Leads from a hot plate must pass down into a cool electrical bay without letting solvent vapour follow them. Design the passage.

Datum: the top face of the hot chamber's floor, a 1 mm stainless sheet with a 19.5 mm hole; the heated plate, up to 260 °C, is 19 mm above it. Going down on the same axis, the passage crosses holes of 26 mm at 1.5 to 16 mm (insulation board), 20.2 mm at 16 to 18 mm, 22 mm at 24 to 25 and at 43 to 44 mm, and 20.2 mm at 62 to 63.5 mm. Below that last sheet is the bay, with 20 mm of free depth.

Three runs go through: a heater bundle of about 7 mm, a sensor bundle of 5 mm and an earth wire of 2.6 mm. It must go in from above by hand, without tools or separate fasteners, and stay put when the leads are pulled lightly. PGMEA vapour above. 500 a year.

The part has to stretch into its hole, seal round soft leads and stand heat, so it is compression-moulded in silicone. Its temperature below the 260 °C plate must still be measured.

A 26 mm flange, 2 mm thick, lies on the chamber floor. Just under the 1 mm sheet a barb swells to 22 mm, so the sleeve pushes through the 19.5 mm hole and then holds itself. The barb tapers downward, which eases it in.

The body is 20 mm outside with a 2 mm wall, and passes the lower sheets with at least 0.1 mm a side. At 72 mm long it ends 8.5 mm below the last sheet, inside the bay.

The upper part is open, so the leads can be gathered easily. Only the last 5 mm is solid, with three holes of 6.5, 4.5 and 2.3 mm for the runs. Outside, this end tapers to 17 mm and finds each hole on the way down.

Holes of 7.2, 5 and 2.6 mm wouldn't keep the vapour out: the first would be 0.2 mm wider than the heater bundle, and the other two would only match their runs. So the holes are smaller than their runs, by 0.5, 0.5 and 0.3 mm, and grip them. Vapour could still pass between the wires inside a bundle. At assembly, alkoxy-cure silicone sealant, which doesn't corrode copper, is therefore worked into the gaps between the wires where each bundle passes this end. A bundle that is replaced later needs fresh sealant.

CAD program (build123d, mm):

```python
"""Lead sleeve."""

from build123d import *

THIN = 1.0
UP = (Align.CENTER, Align.CENTER, Align.MIN)
DOWN = (Align.CENTER, Align.CENTER, Align.MAX)
SLEEVE_D = 20
SLEEVE_WALL = 2
SLEEVE_L = 72
SLEEVE_FLANGE = 26
SLEEVE_BARB = 22
SLEEVE_NOSE = 5
LEAD_HOLES = {"heaters": (3.5, 0, 6.5), "sensor": (-4.5, 0, 4.5), "earth": (-1, 5.5, 2.3)}  # x, y, diameter; each grips its run


def sleeve_outside():
    with BuildPart() as sleeve:
        Cylinder(SLEEVE_D / 2, SLEEVE_L, align=DOWN)
        chamfer(sleeve.edges().sort_by(Axis.Z)[0], 1.5, SLEEVE_NOSE, reference=sleeve.faces().sort_by(Axis.Z)[0])
        Cylinder(SLEEVE_FLANGE / 2, SLEEVE_WALL, align=UP)
        with Locations((0, 0, -THIN)):  # a barb catches under the chamber floor
            Cone(SLEEVE_D / 2, SLEEVE_BARB / 2, 3, align=DOWN)
    return sleeve.part


with BuildPart() as sleeve:
    add(sleeve_outside())
    with Locations((0, 0, SLEEVE_NOSE - SLEEVE_L)):  # the bore stops short of the lower end and leaves a solid nose for the lead holes
        Cylinder(SLEEVE_D / 2 - SLEEVE_WALL, SLEEVE_L, align=UP, mode=Mode.SUBTRACT)
    fillet(sleeve.edges(Select.LAST).filter_by(GeomType.CIRCLE).sort_by(Axis.Z)[-1], SLEEVE_WALL)
    for x, y, d in LEAD_HOLES.values():
        with Locations((x, y)):
            Hole(d / 2)

result = sleeve.part
```
